A mine robot lifts its lights on a short arm, and this is the arm itself. Distances are from the shoulder axis.

- Lower end: it is screwed to a 45 × 90 mm face at 40 mm, with two M12 screws 45 mm apart. They reach 18 mm into the arm.
- Upper end: a 12 mm pin crosses it at 335 mm and carries the tilting head. The pin must not turn or slide.
- The head's yoke is 160 mm wide inside. Servo and bearing need 35 mm on each side of the arm. The yoke's top passes 36 mm from the pin's axis as it tilts.
- The servo is held by two M6 screws on the right side, 79 and 101 mm below the pin. A cable clamp sits on the left side, and crews may shift it.
- The drive's limiter caps the moment at 42 N m.
- Wet, dusty air; 12 a year.

Slotted 45 × 90 profile in 6063 does most of this as it comes. Its 90 mm width fills the space between servo and bearing. Its side slots take M6 nuts for the servo and for a clamp that can be shifted, so neither needs a drilled hole.

I saw it to 320 mm. It ends 25 mm past the pin, so its corners swing at √(25² + 22.5²) = 33.6 mm and clear the yoke's top by 2.4 mm.

The profile's two core holes lie 45 mm apart. Tapped M12 and 22 mm deep, they take the lower screws.

The pin's bore is reamed right across, 295 mm from the lower end, and the pin is pressed in. One bore through both sides keeps servo and bearing in line.

At the lower end the moment is 42 × 295 / 335 = 37 N m. A section modulus of about 12,600 mm³ makes that 3 MPa.

The model, in CadQuery:

```python
"""Mast. z = 0 is its lower end, 40 mm from the shoulder axis, and z runs up the arm; x runs to the right."""

import cadquery as cq

SIDES = (-1, 1)  # left, right
BEAM_W, BEAM_H, BEAM_CORE = 90, 45, 10.2
BEAM_SLOT = [(5, 0), (5, 4.5), (10.5, 4.5), (10.5, 10), (7, 13.5)]  # slot 10
SLOT_X = BEAM_H / 2
MAST_END = 360
MAST_REACH = 335
KNUCKLE_FRONT = 40
MAST_THREAD = 22
TILT_BORE = 12


def slotted(w, h, slot, voids, core, length):
    """A slotted profile that is one or two cells wide."""
    cells = [(k + 0.5) * h - w / 2 for k in range(w // h)]
    half = [(slot[0][0], 1), *[(a, -d) for a, d in slot[1:]]]
    groove = (
        cq.Workplane("XY")
        .polyline(half + [(-x, y) for x, y in reversed(half)])
        .close()
        .extrude(length)
        .edges("|Z")
        .fillet(0.5)
    )
    beam = cq.Workplane("XY").rect(w, h).extrude(length).edges("|Z").fillet(h / 15)
    for s in SIDES:
        for x in cells:
            beam = beam.cut(groove.rotate((0, 0, 0), (0, 0, 1), 90 - 90 * s).translate((x, s * h / 2, 0)))
        beam = beam.cut(groove.rotate((0, 0, 0), (0, 0, 1), -90 * s).translate((s * w / 2, 0, 0)))
    for x, y, a, b in voids:
        beam = beam.cut(cq.Workplane("XY").center(x, y).rect(a, b).extrude(length).edges("|Z").fillet(1.5))
    return beam.cut(cq.Workplane("XY").pushPoints([(x, 0) for x in cells]).circle(core / 2).extrude(length))


def beam(length):
    voids = [(0, 0, 24, 19), *[(0, s * 16.5, 20, 8) for s in SIDES], *[(s * 39, t * 16.5, 8, 8) for s in SIDES for t in SIDES]]
    return slotted(BEAM_W, BEAM_H, BEAM_SLOT, voids, BEAM_CORE, length)


mast = beam(MAST_END - KNUCKLE_FRONT)
# M12 in the core holes
mast = mast.cut(cq.Workplane("XY").pushPoints([(s * SLOT_X, 0) for s in SIDES]).circle(12 / 2).extrude(MAST_THREAD))
mast = mast.cut(
    cq.Workplane("YZ", origin=(0, 0, MAST_REACH - KNUCKLE_FRONT)).circle(TILT_BORE / 2).extrude(BEAM_W, both=True)
)

result = mast
```
